Each drive wheel of a 350 kg indoor vehicle is pressed to the floor by an upright coil spring round a stud. This part closes the spring's top, sets its preload and ends the wheel's upward travel. Heights count from the spring's top end, on the stud's axis.

- Spring: 58 mm outside, 47 inside, pushing up with 590 N at rest; 6 N/mm.
- Stud: M12 thread from 17 below to 24 above; under it a 16 mm shank, whose top is 21 below.
- An M12 lock nut, 10.8 high, goes on top.
- A rubber ring, 40 outside, 16.5 inside and 10 thick, is glued under the part. Its lower face must lie 79 below.
- If the whole vehicle comes down on its drive wheels, the ring passes on up to 2,000 N, shock included.
- The height must be adjustable by 5 mm either way with a hand tool.
- The assembled unit passes through an opening 64 mm wide.
- 240 a year.

Everything here is round about one axis, so I turn it from free-cutting steel bar and zinc it.

A flange of 58 mm, 10 thick, covers the spring's end and passes the 64 mm opening. Under it a 46 mm pilot, 6 long, centres the spring with half a millimetre a side. A 40 mm spigot runs on down to 69, which puts the glued ring's face at 79. The spigot's section is 1,040 mm², so 2,000 N gives only 2 MPa.

The M12 thread takes just the top 18 mm, one and a half diameters. Below it the bore opens to 16.5 and slides over the stud's shank. The shank's top lies 13 mm under the thread, so 5 mm of adjustment never runs it aground. Raised by 5, it leaves the nut 8 mm of thread.

Two 5 mm holes, 40 apart in the top face, take a pin spanner. They lie outside the lock nut, so I can hold the cap while I tighten the nut.

The model, in CadQuery:

```python
"""Spring cap. It is started under a bench press, and screwed down with a pin spanner to set the wheel's load; its spigot ends the upward travel."""

import cadquery as cq

SPRING = dict(wire=5.5, outer=58, active_coils=10.5, free_length=207, fitted_length=109)  # 6 N/mm: 1070 N and 14 N/mm at the wheel
PILOT_D = 46
PILOT_H = 6
CAP_T = 10
CAP_SPIGOT_D = 40
CAP_SPIGOT_L = 69
CAP_BORE = 16.5
CAP_THREAD = 18
CAP_KEY = 40

SIDES = (1, -1)

cap = (
    cq.Workplane("XY")
    .circle(SPRING["outer"] / 2).extrude(CAP_T)
    .union(cq.Workplane("XY").circle(PILOT_D / 2).extrude(-PILOT_H))
    .union(cq.Workplane("XY").circle(CAP_SPIGOT_D / 2).extrude(-CAP_SPIGOT_L))
    .faces("<Z or >Z").edges().chamfer(1)
)
cap = (
    cap.faces("<Z").workplane(origin=(0, 0, 0))
    .hole(CAP_BORE, CAP_SPIGOT_L + CAP_T - CAP_THREAD)
    .faces(">Z").workplane(origin=(0, 0, 0))
    .hole(12)
    .faces(">Z").workplane(origin=(0, 0, 0))
    .pushPoints([(s * CAP_KEY / 2, 0) for s in SIDES])
    .hole(5, 6)
)

result = cap
```
